- Keeps loose leads off the spinning armature of a brake inside a motor.
- Datum: the shoulder near the rear of the brake's fixed magnet, rearward positive. The magnet is 150 across before it and 147 for 3 mm behind it.
- Three M3 threads in the magnet's rim, 7 mm before the datum, at 30°, 150° and 270°.
- Armature: 144 across, from 3.3 to 12. Its hub flange is 120 across and ends at 19, or 21 at the limit of adjustment. A 68 mm hub runs on to 31.
- The winding begins at 33, and 3.4 mm leads cross in front of it. Their star point, a splice in a sleeve 8 mm thick, lies on the winding and reaches forward to 25.
- Housing bore: 168, with 1.8 mm leads running along it.
- It is fitted from the rear over a rotor 100 across.
- Near a class H winding; 3,000 a year.

Leads will lie against this guard, so I want it insulating and smooth. It also sits beside a hot winding. PPS with 40% glass stands that, and moulding gives the whole cup in one shot; only the three screw holes are drilled afterwards.

The cup's floor has a 104 mm opening, because the guard must slide over the 100 mm rotor. The floor's inner face is 22 behind the shoulder, which leaves 3 mm to the hub's flange and 1 mm at the limit of adjustment. Its outer face is at 24, so 9 mm remains for the leads before the winding. The star point's sleeve takes 8 of these and clears the floor by 1 mm.

The skirt and the floor are 2 mm thick, and the wall round the armature 2.8. The skirt is about 155 across and leaves some 6 mm to the housing for the brake's leads. A step inside stops on the magnet's shoulder and sets the depth.

A close fit all round a 150 mm rim would be hard to mould. So the skirt is 1.2 larger than the magnet in diameter and touches it only on three pads, 8° each, at the screws. It gives between them.

CAD program (build123d, mm):

```python
"""Brake guard. z = 0 is its rim, 13 before the magnet's shoulder; Z points to the rear.

Sizes that end in _X are places along the motor, from the face of its flange.
"""

from functools import cache
from math import radians, tan
from build123d import *

DRAFT = 1.5
CHAMFER = 0.5
CLEARANCE = {3: 3.4, 4: 4.5, 5: 5.5, 6: 6.6}
FRONT_BEARING, FRONT_BEARING_X = (40, 90, 23), 13  # the motor's front bearing: bore, outside and width; the magnet begins where it ends
BRAKE_X = FRONT_BEARING_X + FRONT_BEARING[2]
BRAKE_D = 150
BRAKE_L = 42
BRAKE_STEP = (147, 3)  # diameter and length of the magnet's rear end, on whose shoulder the guard stops
GUARD_X, GUARD_L, GUARD_WALL, GUARD_PLAY, GUARD_BORE, GUARD_DRAFT = 62, 37, 2, 1.2, 104, 0.6
GUARD_PAD = 8  # degrees; it sits on a pad at each screw, and its skirt gives between them
GUARD_SCREW, GUARD_SCREW_X, GUARD_SCREW_ANGLES = (3, 8), 68, (30, 150, 270)


def lean(height, angle=DRAFT):
    return height * tan(radians(angle))


def half_section(points):
    """Points (radius, z) as a face to revolve about Z; a third number rounds that corner."""
    with BuildSketch() as sketch:
        Polygon(*[p[:2] for p in points], align=None)
        for r, z, *radius in points:
            if radius:
                fillet(sketch.vertices().sort_by_distance((r, z, 0))[0], radius[0])
    return Plane.XZ * sketch.sketch


GUARD_SHOULDER_Z = BRAKE_X + BRAKE_L - BRAKE_STEP[1] - GUARD_X
GUARD_R = (BRAKE_D + GUARD_PLAY) / 2 + GUARD_WALL + lean(GUARD_SHOULDER_Z, GUARD_DRAFT)


def radial(z, angle, r):
    """For a hole or screw in a round wall: its Z points outward."""
    return Rot(0, 0, angle) * Pos(r, 0, z) * Rot(0, 90, 0)


@cache
def brake_guard_body():
    step, waist = GUARD_SHOULDER_Z + 1, GUARD_R - 1
    with BuildPart() as part:
        revolve(half_section([(0, 0), (GUARD_R, 0), (GUARD_R - lean(step, GUARD_DRAFT), step), (waist, step + 3), (waist - lean(GUARD_L - step - 3, 1), GUARD_L, 3), (0, GUARD_L)]), Axis.Z)
    return part.part


@cache
def brake_guard_moulding():
    seat, floor, room = (BRAKE_D + GUARD_PLAY) / 2, GUARD_L - GUARD_WALL, (BRAKE_STEP[0] + 1) / 2
    pad = half_section([(seat + 1, 1), (BRAKE_D / 2 + lean(GUARD_SHOULDER_Z - 3, GUARD_DRAFT), 3), (BRAKE_D / 2, GUARD_SHOULDER_Z), (seat + 1, GUARD_SHOULDER_Z)])
    with BuildPart() as part:
        add(brake_guard_body())
        revolve(half_section([(0, 0), (GUARD_R - GUARD_WALL + CHAMFER, 0), (GUARD_R - GUARD_WALL, 1), (seat, GUARD_SHOULDER_Z), (room, GUARD_SHOULDER_Z), (room - lean(floor - GUARD_SHOULDER_Z, 1), floor, 1),
                              (GUARD_BORE / 2 + lean(GUARD_WALL, 3), floor), (GUARD_BORE / 2, GUARD_L), (0, GUARD_L)]), Axis.Z, mode=Mode.SUBTRACT)
        for angle in GUARD_SCREW_ANGLES:
            revolve(pad.rotate(Axis.Z, angle - GUARD_PAD / 2), Axis.Z, GUARD_PAD)
    return part.part


with BuildPart() as part:
    add(brake_guard_moulding())
    with Locations(*[radial(GUARD_SCREW_X - GUARD_X, angle, GUARD_R) for angle in GUARD_SCREW_ANGLES]):
        Hole(CLEARANCE[GUARD_SCREW[0]] / 2, 2 * GUARD_WALL)

result = part.part
```
